At each end of a wiper module the frame is held to the car body by an M6 bolt, and gear noise must not pass across. The frame offers a 17 mm hole in a 2.5 mm aluminium web, with a 28 mm recess on one side. The bolt runs in a steel sleeve, 10.5 mm outside, which keeps the two clamping faces 11 mm apart; one of them is the sleeve's own 19 mm flange. The isolator goes between sleeve and web, fitted by hand and staying put before the bolt is in. The torque of a blocked wiper, up to 146 Nm, is held by two such mounts 830 mm apart. It lives in rain, salt and ozone for the life of the car. Two a module, 60,000 a year.

Rubber does the isolating, and EPDM stands weather and ozone. A single compression-moulded grommet needs no other fixing. Its groove is 17 mm across and 2.5 mm wide and buttons into the web.

The shoulder on one side is 21 mm across and 5 mm thick. On the recessed side it is only 20.4 mm and tapers to 17 mm at the end, so it can be pushed through the hole and then springs out behind the web.

The free height is 12.5 mm against 11 mm between the clamping faces, so tightening the bolt always squeezes the rubber by 1.5 mm, however hard the bolt is pulled. The bore is 9.9 mm, which grips the 10.5 mm sleeve until the bolt is in.

Sideways, a blocked wiper's torque gives 146 Nm / 0.83 m = 176 N, or about 4.1 MPa on the 17 x 2.5 mm edge of the web, and the blade's own push comes on top. That is high for rubber, if only for a moment, and has to be tested.

CAD program (CadQuery, mm):

```python
"""End mount."""

import cadquery as cq

EYE_WEB = 2.5
EYE_HOLE = 17
MOUNT_D = 21
MOUNT_FLANGE = 5
SLEEVE_D = 10.5
SLEEVE_TIGHT = 0.6


def rims(*places):
    """A filter for the circular edges at places (r, z)."""
    return lambda e: any(
        abs(e.radius() - r) < 1e-3 and abs(e.Center().z - z) < 1e-3 for r, z in places
    )


d = MOUNT_D
flange = MOUNT_FLANGE
waist = EYE_HOLE
web = EYE_WEB
bore = SLEEVE_D - SLEEVE_TIGHT

mount = (
    cq.Workplane("XZ")
    .polyline([
        (bore / 2, flange),
        (bore / 2, -web - flange),
        (waist / 2, -web - flange),
        (waist / 2 + 1.7, -web - 2),
        (waist / 2 + 1.7, -web),
        (waist / 2, -web),
        (waist / 2, 0),
        (d / 2, 0),
        (d / 2, flange),
    ])
    .close()
    .revolve(360, (0, 0, 0), (0, 1, 0))
)

mount = (
    mount.edges("%CIRCLE")
    .filter(rims((waist / 2, -web - flange), (waist / 2 + 1.7, -web - 2), (d / 2, flange)))
    .fillet(1)
)
mount = (
    mount.edges("%CIRCLE")
    .filter(rims((bore / 2, flange), (bore / 2, -web - flange), (waist / 2 + 1.7, -web), (d / 2, 0)))
    .fillet(0.5)
)

result = mount
```
